A track wheel turns on a fixed plastic post, and this bearing sits between them, fast in the wheel. The post is 18 mm across at its shoulder, tapers by 0.55 degrees a side and is 24.5 mm long; the shoulder is 27 mm across, and a 25 mm washer closes the far end. The wheel's hub begins 1.8 mm from the shoulder and ends 0.3 mm before the washer, with a bore of 22.14 mm at its start and the same taper. It turns at about 30 rpm in pool water with fine sand, without grease, and takes 300 N in a hard landing. Each robot needs four: 80,000 a year.

Sand will wear this joint, so the bearing is a piece of its own that can be pressed out of the wheel. Acetal slides well in water without grease and moulds accurately. In a landing it sees 300/(18 × 24) = 0.7 MPa, which is little.

Bore and outside both taper by 0.55 degrees, like the post and the hub. The core pin draws freely, the wall stays an even 2 mm, and the play is the same along the whole length. On the post I leave 0.25 mm across as moulded. In the hub the outside, 22.22 mm, is 0.08 mm too large and grips. That closes the bore by about 0.04 mm, so the wheel runs with 0.21 mm of play, still enough for fine grit to wash through.

A flange, 26.5 mm across and 1.5 mm thick, lies between hub and shoulder and takes the side thrust. The bush is 23.9 mm long, which leaves 0.6 mm of end play between shoulder and washer. Both ends of the bore have a lead-in or a plain edge, with no lip to trap sand.

The model, in build123d:

```python
"""Wheel bush. Its axis is z, measured from the robot's centre plane: the post's shoulder lies at z = 146.8, the washer at z = 171.3."""

import math
from build123d import *

DRAFT = 1
PLAY = 0.2
POST_D = 18
POST_X = 146.8
POST_END = 171.3
BUSH_D = 22
BUSH_FLANGE = 1.5
HUB_D = 27.5


class Turned(BasePartObject):
    """A body of revolution about z through the points (radius, z)."""

    def __init__(self, *points, mode=Mode.ADD):
        super().__init__(Solid.revolve(Face(Wire.make_polygon([(r, 0, z) for r, z in points])), 360, Axis.Z), mode=mode)


class Boss(Turned):
    """A round boss, d across at root, that narrows by its draft toward tip; lead: a chamfer there."""

    def __init__(self, d, root, tip, draft=DRAFT, lead=0, mode=Mode.ADD):
        r, way = d / 2 - abs(tip - root) * math.tan(math.radians(draft)), math.copysign(lead, tip - root)
        super().__init__((0, root), (d / 2, root), *([(r, tip - way), (r - lead, tip)] if lead else [(r, tip)]), (0, tip), mode=mode)


class Bore(Turned):
    """A cored hole, d across at mouth, that narrows by its draft toward floor; lead: a chamfer at the mouth."""

    def __init__(self, d, mouth, floor, draft=0, lead=0, mode=Mode.SUBTRACT):
        r, way = d / 2 - abs(floor - mouth) * math.tan(math.radians(draft)), math.copysign(lead, floor - mouth)
        super().__init__((0, mouth), *([(d / 2 + lead, mouth), (d / 2, mouth + way)] if lead else [(d / 2, mouth)]), (r, floor), (0, floor), mode=mode)


start, end = POST_X + 0.3, POST_END - 0.3
with BuildPart() as bush:
    Boss(HUB_D - 1, start, start + BUSH_FLANGE, 0)
    Boss(BUSH_D + 0.22, start + BUSH_FLANGE, end, 0.55, 0.5)
    Bore(POST_D + PLAY + 0.05, start, end, 0.55, 0.5)

result = bush.part
```
